Design the removable cover over the drive bay of an unmanned aircraft; it continues the body's outer lines and carries a satellite antenna. Measure from the front of the bay opening, on the centre line at rim height. The opening runs 369 mm aft, with M3 inserts in the rim at x = ±110, 23 and 219 mm aft, and at x = ±101, 353 mm aft; these can be out by 1 mm over the length. A canopy 210 mm wide and 86 mm high meets the front edge, and its one M3 screw comes down 5.5 mm ahead of that edge, onto a face 74 mm up. The antenna, 44 mm square, sits 23 mm aft and 95 mm up, on two M3 screws 24 mm apart, with its cable in the middle. Cables below rise 35 mm above the rim. It flies outdoors in dry air; five are needed a year.

The cover has to follow a double-curved body, and five a year do not pay for a mould, so it is printed in PA12 and painted. The wall is 2.5 mm, and the open underside lets the powder out. A 0.4 mm seam at each end separates it from the fixed skin.

Six 11 mm posts run from the rim up to the skin. Their screw seats lie 11 mm up, so an M3 x 16 screw reaches 5 mm into its insert. The holes are 4.2 mm: 0.6 mm of play each way at both ends takes up the 1 mm error in the rim.

A 34 mm round pad gives the antenna a flat seat on the curved roof, with an 8 mm cable hole between its screws. At the front a 10 mm wide tongue reaches under the canopy and holds the insert for the canopy's screw, so the canopy's rear edge is tied down to the cover.

The part in CadQuery (millimetres):

```python
"""Upper cover. Y runs aft and Z up; the brief's datum, the front of the opening at rim height, lies at (0, -135, 440)."""

import itertools
import math
import cadquery as cq

WALL = 2.5
SEAM = 0.4  # gap round a cover
CLEAR = {3: 3.4, 4: 4.5, 5: 5.5}  # clearance holes, ISO 273
INSERT_L = {3: 6, 4: 8, 5: 8}  # heat-set inserts
HULL = [
    (-672, 258, 8, 255, 9, 248, 243, 0),
    (-666, 268, 27, 257, 29, 248, 231, 0),
    (-650, 283, 50, 263, 53, 251, 214, 0),
    (-612, 311, 73, 282, 79, 262, 195, 1),
    (-560, 340, 86, 304, 96, 268, 182, 4),
    (-450, 384, 100, 339, 115, 281, 166, 11),
    (-340, 419, 109, 384, 128, 296, 155, 20),
    (-240, 452, 114, 427, 137, 311, 146, 28),
    (-135, 476, 118, 449, 141, 328, 141, 34),
    (0, 484, 120, 455, 141, 345, 140, 0),
    (130, 482, 117, 455, 140, 345, 141, 0),
    (240, 476, 107, 450, 134, 340, 147, 0),
    (320, 471, 96, 446, 120, 345, 168, 0),
    (420, 465, 78, 442, 92, 378, 265, 0),
    (520, 460, 63, 440, 68, 412, 362, 0),
    (600, 459, 58, 440, 60, 424, 398, 0),
    (650, 458, 56, 440, 58, 426, 406, 0),
]
CROWN, BILGE, BULGE = 2.2, 2.7, 5  # fullness of deck and bottom; swell of the sides behind the intakes
INTAKE_Y = -135
AFT_Y = 240
COVER_Z = 440  # lower edge of the upper cover
COVER_END = AFT_Y - 6  # the aft hull's deck reaches forward to meet it
DOME = [(-322, 22, 395, 418), (-310, 52, 396, 440), (-285, 77, 402, 466), (-240, 95, 416, 495), (-190, 102, 428, 513), (-135, 105, 436, 526),
        (-60, 106, 444, 539), (30, 105, 444, 544), (110, 96, 444, 533), (175, 74, 446, 510), (215, 44, 450, 488), (230, 18, 454, 472)]
DOME_FULL = 2.6


def polar(r, angle):
    return r * math.cos(math.radians(angle)), r * math.sin(math.radians(angle))


def faired(rows, at):
    """The row at a station, on curves that pass through all rows and never overshoot them."""
    k = max(i for i in range(len(rows) - 1) if rows[i][0] <= at or i == 0)
    rate = lambda i, c: (rows[i + 1][c] - rows[i][c]) / (rows[i + 1][0] - rows[i][0])

    def slope(i, c):
        p, q = rate(max(i - 1, 0), c), rate(min(i, len(rows) - 2), c)
        return 2 * p * q / (p + q) if p * q > 0 else 0

    h = rows[k + 1][0] - rows[k][0]
    t = (at - rows[k][0]) / h
    return [(1 + 2 * t) * (1 - t) ** 2 * rows[k][c] + t * (1 - t) ** 2 * h * slope(k, c) + t * t * (3 - 2 * t) * rows[k + 1][c] + t * t * (t - 1) * h * slope(k + 1, c)
            for c in range(1, len(rows[0]))]


def stations(rows, first, last, count, fine=400):
    """Stations at even steps along the skin, so that they crowd toward a round end."""
    spots = [first + (last - first) * k / fine for k in range(fine + 1)]
    sizes = [faired(rows, y) for y in spots]
    run = [0, *itertools.accumulate(math.hypot(spots[1] - first, max(abs(q - p) for p, q in zip(a, b))) for a, b in zip(sizes, sizes[1:]))]
    return [min(zip(run, spots), key=lambda s: abs(s[0] - run[-1] * k / (count - 1)))[1] for k in range(count)]


def curve(points):
    return cq.Edge.makeSpline([cq.Vector(*p) for p in points], parameters=list(range(len(points))))


def arch(half, foot, rise, full, count=12):
    """Points (x, z) of half a superellipse from +x to -x."""
    points = []
    for k in range(count + 1):
        c, s = polar(1, 180 * k / count)
        r = (abs(c) ** full + abs(s) ** full) ** (-1 / full)
        points.append((half * r * c, foot + rise * r * s))
    return points


def hull_section(y, wall=0):
    """Deck, two side bands and bottom at y, a wall inside the skin."""
    top, xs, zs, xw, zw, belly, _ = faired(HULL, y)
    lean = [math.hypot(1, (b - a) / 4) for a, b in zip(faired(HULL, y - 2), faired(HULL, y + 2))]
    swell = BULGE * min((zs - zw) / 100, 1)
    top, xs, zs = top - wall * lean[0], xs - wall * lean[1], zs - wall * 0.6 * min((zs - zw) / 40, 1)
    xw, belly = xw - wall * lean[3], belly + wall * lean[5]
    deck = [(xs * u / 4, zs + (top - zs) * (1 - abs(u / 4) ** CROWN)) for u in range(-4, 5)]
    band = [(xs + (xw - xs) * u / 4 + swell * (1 - abs(u / 2 - 1) ** 2), zs + (zw - zs) * u / 4) for u in range(5)]
    runs = deck, band, arch(xw, zw, belly - zw, BILGE), [(-x, z) for x, z in band[::-1]]
    return cq.Wire.assembleEdges([curve([(x, y, z) for x, z in run]) for run in runs])


def hull(y0, y1, wall=0):
    return cq.Solid.makeLoft([hull_section(y, wall) for y in stations(HULL, y0, y1, 9)])


def dome(y0, y1, wall=0):
    sections = []
    for y in stations(DOME, y0, y1, 14):
        half, foot, top = faired(DOME, y)
        lean = [min(math.hypot(1, (b - a) / 4), 2.2) for a, b in zip(faired(DOME, y - 2), faired(DOME, y + 2))]
        points = [(x, y, z) for x, z in arch(half - wall * lean[0], foot - wall, top - foot + wall - wall * lean[2], DOME_FULL)]
        sections.append(closed(points))
    return cq.Solid.makeLoft(sections)


def closed(points):
    return cq.Wire.assembleEdges([curve(points), cq.Edge.makeLine(cq.Vector(*points[-1]), cq.Vector(*points[0]))])


def block(x0, x1, y0, y1, z0, z1):
    return cq.Workplane("XY", origin=(x0, y0, z0)).box(x1 - x0, y1 - y0, z1 - z0, centered=False)


COVER_SCREWS = [(way * x, y) for x, y in ((110, -112), (110, 84), (101, 218)) for way in (1, -1)]
COVER_POST = 11
COVER_HOLES = (4.2, 7, 11)  # hole, head bore, post: cover and hull differ by up to 1 between the furthest screws
ANTENNA_AT, ANTENNA_SCREW_X = (0, -112, 535), 12
LATCH_AT = (0, INTAKE_Y - 5.5, 514)  # the canopy's screw, ahead of the antenna

cover = (
    cq.Workplane(obj=hull(INTAKE_Y + SEAM, COVER_END - SEAM))
    .union(dome(INTAKE_Y + 2 * SEAM, DOME[-1][0]))
    .cut(hull(INTAKE_Y + 1e-3, AFT_Y, WALL))
    .cut(dome(INTAKE_Y + 3, DOME[-1][0] - 8, WALL))
    .cut(block(-200, 200, INTAKE_Y - 1, AFT_Y + 1, 100, COVER_Z))
)

# Screw posts, trimmed so that they end inside the wall
hole, head_bore, post = COVER_HOLES
rim = cq.Workplane("XY", origin=(0, 0, COVER_Z))
posts = rim.pushPoints(COVER_SCREWS).circle(post / 2).extrude(30).intersect(hull(INTAKE_Y + 1, AFT_Y - 1, WALL / 2))
holes = rim.pushPoints(COVER_SCREWS).circle(hole / 2).extrude(30)
head_bores = rim.workplane(offset=COVER_POST).pushPoints(COVER_SCREWS).circle(head_bore / 2).extrude(30)
cover = cover.union(posts).cut(holes.union(head_bores))

# Antenna seat
antenna = cq.Workplane("XY", origin=ANTENNA_AT)
cover = cover.union(antenna.circle(34 / 2).extrude(-12))

# a tongue under the canopy
_, latch_y, latch_z = LATCH_AT
latch = cq.Workplane("XY", origin=LATCH_AT)
cover = (
    cover.union(
        block(-5, 5, latch_y - 5, INTAKE_Y + 3, latch_z - 9, latch_z)
        .union(block(-5, 5, INTAKE_Y + 2 * SEAM, INTAKE_Y + 3, latch_z, latch_z + 5))
    )
    .cut(latch.circle((3 + 1) / 2).extrude(-INSERT_L[3]).union(latch.circle((3 + 0.4) / 2).extrude(-(INSERT_L[3] + 2))))
)

# Antenna's cable and screw holes
cover = (
    cover.cut(antenna.circle(8 / 2).extrude(-12))
    .cut(antenna.pushPoints([(ANTENNA_SCREW_X, 0), (-ANTENNA_SCREW_X, 0)]).circle(CLEAR[3] / 2).extrude(-12))
)

result = cover
```
